Case and base of a bench hose pump. Origin: on the bench, under the middle of its front face; y points to the rear.

- Behind the front wall sits a motor plate, 80 x 110 x 6.35, centred at x = 0, z = 81. It takes all the rollers' forces.
- Through the front (x, z): 8 mm shaft at (-3, 82); 10.9 mm collars at (-11, 38) and (6, 126); M4 screws at (35.5, 48), (35.5, 118) and (-34, 36); an 8 x 5 opening for a push-fit lamp, 8.04 x 5.04 at its body, at (-25, 169).
- Motor: 36 across, 91 long behind the plate.
- Rear: cord bush for an 8 mm hole with 7.3 flats at (0, 35).
- Cover: 90.2 wide inside, rear inner face at y = 224, roof at 209, with a brow that slopes down to the front wall and ends just above z = 186; two M3 screws at x = ±25, z = 196.
- Two side frames, reaching down to z = 58, will be welded in.
- Feet 5 high.
- Stall torque 1 N m; waste may drip on it.
- 300 a year.

Since the motor plate takes the rollers' forces, the case carries only weight and 1 N m. Steel sheet of 1.52 mm is enough, and it welds well to the side frames. Laser cutting and folding need no press tool at this volume.

One blank makes floor, front, rear and two low sides. It is 89 mm wide, 0.6 mm inside the cover on each side. The front rises to 186 mm and the rear to 206, under the roof. The sides stop at 70 mm: 12 mm of overlap for welding the frames, and open above for the motor. Reliefs at the floor's corners keep the folds from tearing.

A slanted fold joins floor and front. The front's holes clear the shaft and both collars, so the motor plate can be drawn out with its pins in place. The M4 screws clamp the wall against that plate. Two holes at the rear take press-in M3 nuts, as the sheet is too thin for good threads. Powder coating follows welding. The lamp's opening is cut 8.14 x 5.14, and a coat of about 0.07 mm on each edge brings it to 8 x 5; cut at 8 x 5, it would end 0.14 mm too small. Any wider, and it no longer grips the lamp.

The part in CadQuery (millimetres):

```python
"""Pump chassis."""

import math
import cadquery as cq

SIDES = (1, -1)
CLEAR = {1.6: 1.8, 2: 2.4, 3: 3.4, 4: 4.5, 5: 5.5, 6: 6.6}  # ISO 273 clearance holes
THICK_SHEET = 1.52
CLINCH = {3: (4.2, 6.3, 1.5), 4: (5.4, 7.9, 2)}  # self-clinching nuts: hole, body, height
CORD_HOLE = 8
CORD_FLATS = 7.3


def pair(x, *rest):
    return [(side * x, *rest) for side in SIDES]


PUMP_X = 44.5
PUMP_LOW = 5
PUMP_FRONT_TOP = 186
PUMP_TOP = 212
PUMP_DEEP = 224
PUMP_T = THICK_SHEET
PUMP_FLANGE = 70
COVER_SCREW_Z = 196
PUMP_CORD_AT = (0, 35)
PUMP_LAMP_AT = (-25, 169)
COAT = 0.07  # powder on each edge of the lamp's opening, which must finish at 8 x 5
ROTOR_AT = (-3, 82)
SHOE_PIVOT = (-8, -44)
BOLT_PIVOT = (9, 44)
SHOE_STOP = (-31, -46)
PIN_COLLAR = 10.9
BLOCK_SCREWS = [(38.5, -34), (38.5, 36)]


def from_rotor(points):
    return [(ROTOR_AT[0] + x, ROTOR_AT[1] + z) for x, z in points]


near, far = 14.5, PUMP_DEEP - 5.5

# front, floor and back, bent from one strip
miter = PUMP_T * math.tan(math.pi / 8)
inside = (
    cq.Workplane("YZ")
    .polyline([
        (PUMP_T, PUMP_TOP),
        (PUMP_T, 15 + miter),
        (10 + miter, PUMP_LOW + PUMP_T),
        (PUMP_DEEP - PUMP_T, PUMP_LOW + PUMP_T),
        (PUMP_DEEP - PUMP_T, PUMP_TOP),
    ])
    .close()
    .extrude(PUMP_X, both=True)
    .edges("|X and (not >Z)")
    .fillet(PUMP_T)
)
chassis = (
    cq.Workplane("YZ")
    .polyline([(0, PUMP_TOP - 6), (0, 15), (10, PUMP_LOW), (PUMP_DEEP, PUMP_LOW), (PUMP_DEEP, PUMP_TOP - 6)])
    .close()
    .extrude(PUMP_X, both=True)
    .edges("|X and (not >Z)")
    .fillet(2 * PUMP_T)
    .cut(inside)
)
above_front = (
    cq.Workplane("XY", origin=(0, 0, PUMP_FRONT_TOP))
    .box(2 * PUMP_X + 2, 2 * PUMP_T, PUMP_TOP - PUMP_FRONT_TOP, centered=(True, True, False))
)
chassis = chassis.cut(above_front)

# bend reliefs
reliefs = (
    cq.Workplane("XY", origin=(0, (near + far) / 2, PUMP_LOW))
    .pushPoints(pair(PUMP_X - 2, 0))
    .rect(4, far - near + 4)
    .extrude(PUMP_T)
)
chassis = chassis.cut(reliefs)

# side flanges
channel = (
    cq.Workplane("XY", origin=(0, near, PUMP_LOW))
    .box(2 * PUMP_X, far - near, PUMP_FLANGE - PUMP_LOW, centered=(True, False, False))
    .edges("|Y and <Z")
    .fillet(2 * PUMP_T)
)
channel_inside = (
    cq.Workplane("XY", origin=(0, near, PUMP_LOW + PUMP_T))
    .box(2 * (PUMP_X - PUMP_T), far - near, PUMP_FLANGE - PUMP_LOW, centered=(True, False, False))
    .edges("|Y and <Z")
    .fillet(PUMP_T)
)
chassis = chassis.union(channel.cut(channel_inside))

# openings in the front
for d, spots in (
    (12, [(0, 0)]),
    (PIN_COLLAR + 0.5, [SHOE_PIVOT, BOLT_PIVOT]),
    (CLEAR[4], [*BLOCK_SCREWS, SHOE_STOP]),
):
    chassis = chassis.cut(cq.Workplane("XZ").pushPoints(from_rotor(spots)).circle(d / 2).extrude(-PUMP_T))
lamp = cq.Workplane("XZ").center(*PUMP_LAMP_AT).rect(8 + 2 * COAT, 5 + 2 * COAT).extrude(-PUMP_T)
chassis = chassis.cut(lamp)

# cord hole and cover nuts in the back
back = cq.Workplane("XZ", origin=(0, PUMP_DEEP, 0))
cord_flats = back.center(*PUMP_CORD_AT).rect(CORD_HOLE + 1, CORD_FLATS).extrude(PUMP_T)
cord_hole = back.center(*PUMP_CORD_AT).circle(CORD_HOLE / 2).extrude(PUMP_T).intersect(cord_flats)
cover_nuts = back.pushPoints(pair(25, COVER_SCREW_Z)).circle(CLINCH[3][0] / 2).extrude(PUMP_T)
chassis = chassis.cut(cord_hole).cut(cover_nuts)

result = chassis
```
